Through a closed steel cabinet door, operators want to read a chiller's display and water level. The door has an opening 340 mm wide and 572 mm high, and the pane goes behind it. From the opening's centre, M4 studs stand out of the door's inner face at ±180 mm across and at 0, ±150 and ±270 mm in height; they reach 8.5 mm inward, and each takes a nut 3.2 mm high. Latch parts begin 210 mm to one side, and the door's folded edges are 340 mm above and below. The room is an ordinary production hall, and the cabinet may warm by 20 K. We build 60 doors of this kind a year.

Glass would be heavy and could break when the door slams, so I use clear acrylic, cut to its final outline by laser with no further work on the edges.

At 4 mm thick, the pane and a 3.2 mm nut take up 7.2 mm of the stud's 8.5 mm, so every nut is fully on its thread. The outline is 380 × 612 mm with 8 mm corners. That laps the opening by 20 mm all round and puts the studs in the middle of the side laps, 10 mm from each edge. The latch stays 20 mm away.

The ten holes are 5 mm on 4 mm studs. Warmed by 20 K, acrylic grows about 0.6 mm more than steel over the 540 mm between the end studs, or 0.3 mm at each end. The holes allow 0.5 mm, so the pane can move instead of bowing or cracking.

The model, in CadQuery:

```python
"""Window pane."""

import cadquery as cq

WINDOW_W, WINDOW_H, WINDOW_LAP, PANE_T = 340, 572, 20, 4
WINDOW_STUDS = [(s * (WINDOW_W + WINDOW_LAP) / 2, y) for s in (-1, 1) for y in (-270, -150, 0, 150, 270)]

pane = (
    cq.Workplane("XY")
    .box(WINDOW_W + 2 * WINDOW_LAP, WINDOW_H + 2 * WINDOW_LAP, PANE_T, centered=(True, True, False))
    .edges("|Z")
    .fillet(8)
    .faces(">Z")
    .workplane(origin=(0, 0, PANE_T))
    .pushPoints(WINDOW_STUDS)
    .hole(5)
)

result = pane
```
